Between the reduction gear and the roller's own gear in a robot vacuum sits an idler that bridges the distance. It spins freely on a fixed 2 mm steel pin at about 1,000 rpm, between faces at z = 2.0 and 13.0. The upper face has a ring groove round the pin, 0.4 mm deep and from 2.0 to 4.0 mm off its axis, in which the vestige of a moulding gate can run. Both mates are nylon, module 0.7, 20 degrees, shifted by +0.3 module, with teeth that cover z = 7.8 to 12.8: a 12-tooth pinion at 15.4 mm, and a 26-tooth gear at 20.3 mm on the opposite side. Below z = 7.0 the pinion carries a wheel 26.0 mm across, which sweeps past close to the idler's pin. The tooth force peaks at 15 N at each mesh. The case is closed and greased, and 20,000 are needed each year.

The two centre distances and the mates' shifts settle the teeth: 32 of module 0.7, shifted by -0.3. Both meshes push the same way, so the pin carries twice the tooth force, 31 N at peak. Acetal suits the turning bore and pairs well with the nylon mates.

The toothed disc alone, 5 mm thick, would drop toward the floor and could tilt. A hub therefore runs down to z = 2.2 and gives the 2.2 mm bore a length of 10.6 mm. That hub has to be slim: the neighbouring wheel passes 2.4 mm from the pin's axis. At 3.85 mm across its end and slightly more above, the hub clears the wheel by 0.4 mm and keeps a wall of 0.8 mm.

The disc is thinned from both faces to a 2.2 mm web, which keeps the rim round as it cools.

The part in CadQuery (millimetres):

```python
"""Roller idler."""

import math
import cadquery as cq

DRAFT = 0.6
LEAD_IN = 0.3
ROLLER_STAGES = [(0.6, 12, 42), (0.7, 12, 32), (0.7, 32, 26)]
SHIFT = 0.3
BACKLASH = 0.12
GEAR_PIN_D = 2.0
PIN_RUN_D = GEAR_PIN_D + 0.2
GEAR_Z = (2.2, 7.0, 7.8, 12.8)  # the two planes of teeth
GATE_R = 3.0  # the moulding gate's distance from the axis, on the upper face, under the groove


def sin(a):
    return math.sin(math.radians(a))


def cos(a):
    return math.cos(math.radians(a))


def tan(a):
    return math.tan(math.radians(a))


def polar(r, a):
    return r * cos(a), r * sin(a)


def teeth(module, count, z0, z1, shift, phase=0.0):
    """Involute teeth of 20 degrees; at phase 0 a tooth points along +x."""
    pitch, inv = module * count / 2, lambda a: math.tan(a) - a
    base, root, tip = pitch * cos(20), pitch - module * (1.25 - shift), pitch + module * (1 + shift)
    thick = module * (math.pi / 2 + 2 * shift * tan(20)) - BACKLASH / 2
    half = lambda r: math.degrees(thick / (2 * pitch) + inv(math.radians(20)) - inv(math.acos(min(base / r, 1))))
    start = max(base, root)
    outline = cq.Workplane("XY", origin=(0, 0, z0))
    for k in range(count):
        middle = 360 / count * (k + phase)
        at = lambda r, side: polar(r, middle + side * half(r))
        outline = outline.lineTo(*at(root, -1)) if k else outline.moveTo(*at(root, -1))
        if start > root:
            outline = outline.lineTo(*at(start, -1))
        outline = (
            outline.threePointArc(at((start + tip) / 2, -1), at(tip, -1))
            .lineTo(*at(tip, 1))
            .threePointArc(at((start + tip) / 2, 1), at(start, 1))
        )
        if start > root:
            outline = outline.lineTo(*at(root, 1))
    return outline.close().extrude(z1 - z0)


def wheel_disc(stage, z0, z1, hub_r=3.2, shift=-SHIFT, phase=0.5):
    """A toothed wheel whose web is thinned from both faces."""
    module, _, count = stage
    rim, web = module * (count / 2 - 1.6) - 1.3, (z1 - z0 - 2.2) / 2
    disc = teeth(module, count, z0, z1, shift, phase)
    for z, depth in ((z0, web), (z1, -web)):
        disc = disc.cut(cq.Workplane("XY", origin=(0, 0, z)).circle(rim).circle(hub_r).extrude(depth))
    return disc


boss = (
    cq.Workplane("XY", origin=(0, 0, GEAR_Z[0]))
    .circle(3.85 / 2)
    .extrude(GEAR_Z[2] + 1 - GEAR_Z[0], taper=-DRAFT)
)

result = (
    wheel_disc(ROLLER_STAGES[1], GEAR_Z[2], GEAR_Z[3], GATE_R + 0.7)
    .union(boss)
    .faces("<Z")
    .workplane(origin=(0, 0, 0))
    .hole(PIN_RUN_D)
    .faces(">Z")
    .edges(cq.selectors.RadiusNthSelector(0))
    .chamfer(LEAD_IN)
)
```
